The forearm of a small robot arm is cast in two hollow halves, and a short piece in the middle joins them end to end.

- Each half ends in a flat mouth, 84 mm outside, with a machined bore of 74 mm, 16 mm deep. The two mouths face each other 22 mm apart.
- In each half a 3.4 mm radial hole, 8 mm from the mouth, sets the angle. A recess of 6 mm diameter, 2 mm deep, takes the screw's head. The two holes must end up in line.
- Load: up to 70 N m, bending or twisting.
- Three bundled wires run through the middle, with their bends, so leave at least 55 mm clear.
- Loose leads are tied round the outside of the gap with a 5 mm wide strap.
- The halves never need to come apart again. No screw heads may stand out.

Five robots a year.

A joint that never opens can be bonded, which spreads the load round the whole bore and needs no flange. I turn a tube from 6061 with a spigot at each end, 73.9 mm in diameter and 16 mm long. That leaves 0.05 mm for adhesive all round. At 70 N m of bending the bond sees about 70,000/(π x 37² x 16) = 1 MPa.

The bore is 66 mm, so the wires pass freely and the spigot's wall is 4 mm. Its bending stress is about 5 MPa.

Between the spigots a band of 84 mm diameter and 22 mm width sets the gap, lies flush with both castings and gives the strap its place.

One M3 thread in each spigot, 8 mm from the band, lines up with the hole in its casting. The two threads are made in one jig. Their screws keep the halves at the right angle while the adhesive cures.

The part in CadQuery (millimetres):

```python
"""Forearm core. The silver ring on the forearm. Its spigots are bonded into the two halves, and screws line these up. z runs along the forearm; z = 0 lies level with the elbow's axis, 118 mm before the first mouth."""

import cadquery as cq

BOND = 0.05  # gap for the adhesive, on each side
LEAD = 0.4  # lead-in chamfer
CORE_D, CORE_BAND, CORE_FIT, CORE_BORE, CORE_SPIGOT = 84, (118, 140), 74, 66, 16


def core_screws():
    """One in each spigot, from +y; each place lies under the screw's head, on the floor of the casting's recess."""
    places = [(0, CORE_BAND[0] - CORE_SPIGOT / 2), (0, CORE_BAND[1] + CORE_SPIGOT / 2)]
    return cq.Workplane("XZ", origin=(0, CORE_D / 2 - 2, 0)).pushPoints(places)


(low, high), fit = CORE_BAND, CORE_FIT - 2 * BOND
spigots = cq.Workplane("XY", origin=(0, 0, low - CORE_SPIGOT)).circle(fit / 2).extrude(high - low + 2 * CORE_SPIGOT)
core = (
    cq.Workplane("XY", origin=(0, 0, low))
    .circle(CORE_D / 2)
    .extrude(high - low)
    .edges("%CIRCLE")
    .chamfer(LEAD)
    .union(spigots)
    .faces(">Z")
    .workplane()
    .hole(CORE_BORE)
    .faces("<Z or >Z")
    .edges()
    .chamfer(LEAD)
    .cut(core_screws().circle(3 / 2).extrude(8))
)

result = core
```
